Three servo motors in a robot arm each drive a toothed belt. One pulley should suit all three.

- Shaft: 14 mm, with a 16 mm shoulder 8 mm from the motor's face and its end at 20.5 mm.
- Key: 5 mm wide, 2 mm above the shaft, with 7 mm of straight flank.
- Belt: high-torque GT profile, 5 mm pitch, 9 mm wide, its middle 14.25 mm from the motor's face. The stages are laid out for 25 teeth.
- The other pulley of each stage guides one edge of the belt. This one guides the other edge, toward the motor in one stage and away from it in two.
- In the first stage the belt must slip on over the shaft's end.
- Worst torque 3.4 N m, reversing; up to 5,000 rpm.
- 900 a year.

One pulley can serve all three motors if it works either way round. I make it 12.5 mm wide, the full length from shoulder to shaft end, so the belt's middle stays in place when it is turned over. It has a single flange, 44 mm across and 1.6 mm thick, and the belt slips on from the open side.

It is turned from 6061 bar, which is light to accelerate. The 25 grooves are milled in from the open end down to the flange. Plain slots, 3.2 mm wide and 2 mm deep, would be simpler, but their straight flanks and sharp edges are not the GT profile, and would wear the belt's teeth. So each groove has the GT form for 5 mm pitch: a round floor 2.06 mm below the tips, curved flanks, and edges rounded by 0.5 mm. The order names the belt maker's groove for 25 teeth, and where that differs from mine by some hundredths, the maker's drawing rules.

The key carries the torque: 3.4 N m at 7 mm radius is 486 N, and over 2 × 7 mm of flank that is 35 MPa, easy for this alloy. An M3 set screw stands over the key and stops the pulley from creeping along the shaft. A 6 mm screw ends 15 mm from the axis, below the grooves' floor at 17.3 mm, so the belt runs clear of it.

CAD program (build123d, mm):

```python
"""Motor pulley."""

import math
from typing import NamedTuple
from build123d import *

CENTRE = (0, 0)
LEAD = 0.5  # lead-in of seats
PITCH = {2.5: 0.45, 3: 0.5, 4: 0.7, 5: 0.8, 6: 1, 8: 1.25, 10: 1}
TAP_DRILL = {2.5: 2.05, 3: 2.5, 4: 3.3, 5: 4.2, 6: 5, 10: 9}
DRILL_POINT = 0.3  # of the diameter


def step(point, angle, distance):
    return point[0] + distance * math.cos(math.radians(angle)), point[1] + distance * math.sin(math.radians(angle))


class Motor(NamedTuple):
    frame: float
    length: float
    flange: float
    spigot: float
    pcd: float
    screw: float
    shaft: float
    shaft_length: float
    brake: float  # lengths of brake and encoder cap
    encoder: float
    encoder_d: float
    watts: int
    grams: float


MOTOR_400 = Motor(60, 118, 6, 50, 70, 5, 14, 20.5, 30, 22, 38, 400, 1600)


class Belt(NamedTuple):
    """High-torque GT stage: pitch, length and width of the belt, teeth at the motor and at the reducer."""
    pitch: float
    length: float
    width: float
    driver: int
    driven: int

    def pitch_d(self, teeth):
        return teeth * self.pitch / math.pi

    def tip_d(self, teeth):
        return self.pitch_d(teeth) - {5: 1.14, 3: 0.76}[self.pitch]

    @property
    def ratio(self):
        return self.driven / self.driver

    @property
    def centres(self):
        span = self.length - self.pitch * (self.driver + self.driven) / 2
        return (span + math.sqrt(span ** 2 - 2 * (self.pitch_d(self.driven) - self.pitch_d(self.driver)) ** 2)) / 4


J2_BELT = Belt(5, 340, 9, 25, 30)
# Half of the GT groove for 5 mm pitch, from its edge to its floor: distance from its middle, and depth under the tips. The belt maker's drawing rules
GROOVE = [(1.98, 0.09), (1.65, 0.21), (1.47, 0.52), (1.32, 1.08), (1.04, 1.59), (0, 2.06)]
PULLEY_WIDTH = {5: 12.5, 3: 9.5}
PULLEY_FLANGE = {5: 1.6, 3: 1.6}
MOTOR_KEY = (5, 2)  # DIN 6885: width, height over the shaft
WAYS = {"+X": Vector(1, 0, 0), "-X": Vector(-1, 0, 0), "+Y": Vector(0, 1, 0), "-Y": Vector(0, -1, 0), "+Z": Vector(0, 0, 1), "-Z": Vector(0, 0, -1)}


def spot(side, level, point):
    """A point on a face square to an axis. Its two numbers are y, z on an X face, x, z on a Y face and x, y on a Z face."""
    k = "XYZ".index(side[1])
    return Vector(*point[:k], level, *point[k:])


def sheet(side, level):
    """The sketch plane on which those two numbers count."""
    return {"X": Plane.YZ.offset(level), "Y": Plane.XZ.offset(-level), "Z": Plane.XY.offset(level)}[side[1]]


def facing(side, level, point=CENTRE, turn=0):
    """A place on such a face, its z looking out; turn is counted in the face's two numbers."""
    return Plane(spot(side, level, point), x_dir=spot(side, 0, step(CENTRE, turn, 1)), z_dir=WAYS[side]).location


def revolved(points):
    """Solid about z from a half section (r, z)."""
    with BuildPart() as body:
        with BuildSketch(Plane.XZ):
            with BuildLine():
                Polyline(*points, close=True)
            make_face()
        revolve(axis=Axis.Z)
    return body.part


def disc(centre, radius):
    with BuildSketch() as outline:
        with Locations(centre):
            Circle(radius)
    return outline.sketch


def prism(outline, axis, start, end, taper=0):
    """An outline drawn at start and extruded along an axis to end, narrowing by its taper."""
    side = ("+" if end > start else "-") + axis
    with BuildPart() as body:
        extrude(sheet(side, start) * outline, amount=abs(end - start), dir=WAYS[side])
        if taper:
            walls = body.faces().sort_by(Axis((0, 0, 0), WAYS[side]))[1:-1]
            draft(walls, Plane(spot(side, start, CENTRE), z_dir=WAYS[side]), taper)
    return body.part


def post(axis, centre, radius, start, end):
    return prism(disc(centre, radius), axis, start, end)


def block(x0, x1, y0, y1, z0, z1):
    return Solid.make_box(x1 - x0, y1 - y0, z1 - z0, Plane((x0, y0, z0)))


class Holes(NamedTuple):
    """Holes from the face at level: "drill", "flat" (flat-bottomed), "ream", "seat" (reamed, with a flat floor that stops a pin) or "tap" (d is then the thread)."""
    side: str
    level: float
    points: list
    d: float
    depth: float
    kind: str = "drill"
    above: float = LEAD

    @property
    def drill(self):
        """Diameter and full depth of the drilled hole."""
        if self.kind == "tap":
            return TAP_DRILL[self.d], self.depth + 2 * PITCH[self.d]
        pilot = self.d - (0.25 if self.d > 13 else 0.2)
        return {"ream": (pilot, self.depth + 1), "seat": (pilot, self.depth)}.get(self.kind, (self.d, self.depth))

    @property
    def flat(self):
        return self.kind in ("flat", "seat")

    @property
    def sized(self):
        """Depth to which the reamer or the tap goes."""
        return self.depth - LEAD * (self.kind == "seat")

    def tools(self):
        d, depth = self.drill
        tip = depth + (not self.flat) * DRILL_POINT * d
        sized = [(d / 2, -self.sized), (self.d / 2, -self.sized)] if d < self.d else []
        hole = revolved([(0, -tip), (d / 2, -depth), *sized, (self.d / 2, self.above), (0, self.above)])
        return [facing(self.side, self.level, point) * hole for point in self.points]


def machine(features):
    """Cuts the features, in their order, from the part that is being built."""
    for feature in features:
        add(feature.tools(), mode=Mode.SUBTRACT)


def stepped(outside, inside=(), edge=LEAD):
    """Half section of a turned piece from its steps (diameter, from z, to z), every outer corner chamfered."""
    points = [(d / 2, z) for d, *ends in outside for z in ends]
    points += [(d / 2, z) for d, *ends in reversed(inside) for z in reversed(ends)] or [(0, outside[-1][2]), (0, outside[0][1])]
    section = []
    for before, here, after in zip(points[-1:] + points, points, points[1:] + points[:1]):
        a, b = Vector(before) - Vector(here), Vector(after) - Vector(here)
        size = min(edge, 0.4 * a.length, 0.4 * b.length)
        convex = a.cross(b).Z < 0 and here[0] > 0 and edge > 0
        section += [tuple(Vector(here) + way.normalized() * size)[:2] for way in (a, b)] if convex else [here]
    return section


def ring(bore, outside, z0, z1, edge=0.3):
    return revolved(stepped([(outside, z0, z1)], [(bore, z0, z1)], edge))


class Turned(NamedTuple):
    """A lathe piece: its steps (diameter, from z, to z) outside and inside, and its grooves, given alike."""
    outside: list
    inside: list = []
    grooves: list = []
    edge: float = LEAD

    def solid(self):
        with BuildPart() as piece:
            add(revolved(stepped(self.outside, self.inside, self.edge)))
            for d, z0, z1 in self.grooves:
                within = d < next(outer for outer, low, high in self.outside if low <= z0 < high) - 4
                add(post("Z", CENTRE, d / 2, z0, z1) if within else ring(d, d + 10, z0, z1, 0), mode=Mode.SUBTRACT)
        return piece.part


class Pulley(NamedTuple):
    """It has one flange, on z = 0; the two pulleys of a stage have theirs on opposite sides."""
    belt: Belt
    teeth: int
    inside: list
    hub: list = []
    keyway: tuple = ()  # width, and depth from the axis
    set_screws: tuple = ()  # the sides on which they stand
    holes: list = []
    nose: list = []

    @property
    def blank(self):
        tip, flange = self.belt.tip_d(self.teeth), PULLEY_FLANGE[self.belt.pitch]
        return Turned([*self.hub, (round(tip + self.belt.pitch), 0, flange), (tip, flange, PULLEY_WIDTH[self.belt.pitch]), *self.nose], self.inside, edge=0.3)

    @property
    def set_screw_z(self):
        return (PULLEY_FLANGE[self.belt.pitch] + PULLEY_WIDTH[self.belt.pitch]) / 2

    @property
    def set_screw_holes(self):
        tip = self.belt.tip_d(self.teeth) / 2
        return [Holes(side, tip, [(0, self.set_screw_z)], 3, tip - self.inside[0][0] / 2 + 1.5, "tap") for side in self.set_screws]


MOTOR_PULLEY = Pulley(J2_BELT, J2_BELT.driver, [(MOTOR_400.shaft, 0, PULLEY_WIDTH[5])], keyway=(MOTOR_KEY[0], MOTOR_400.shaft / 2 + 2.3), set_screws=("+X",))
pulley = MOTOR_PULLEY

pitch, tip = pulley.belt.pitch, pulley.belt.tip_d(pulley.teeth) / 2
points = [(-deep, -aside) for aside, deep in GROOVE] + [(-deep, aside) for aside, deep in GROOVE[-2::-1]]
with BuildSketch() as groove:
    with BuildLine():
        # Rounded edge, flank, floor, flank and rounded edge
        for k in range(0, len(points) - 1, 2):
            ThreePointArc(*points[k:k + 3])
        Polyline(points[-1], (1, points[-1][1]), (1, points[0][1]), points[0])
    make_face()
with BuildPart() as piece:
    add(pulley.blank.solid())
    with BuildSketch(Plane.XY.offset(PULLEY_FLANGE[pitch])):
        with PolarLocations(tip, pulley.teeth, 180 / pulley.teeth):
            add(groove.sketch)
    extrude(amount=PULLEY_WIDTH[pitch], mode=Mode.SUBTRACT)
    if pulley.keyway:
        add(block(0, pulley.keyway[1], -pulley.keyway[0] / 2, pulley.keyway[0] / 2, -5, 15), mode=Mode.SUBTRACT)
    machine(pulley.holes + pulley.set_screw_holes)

result = piece.part
```
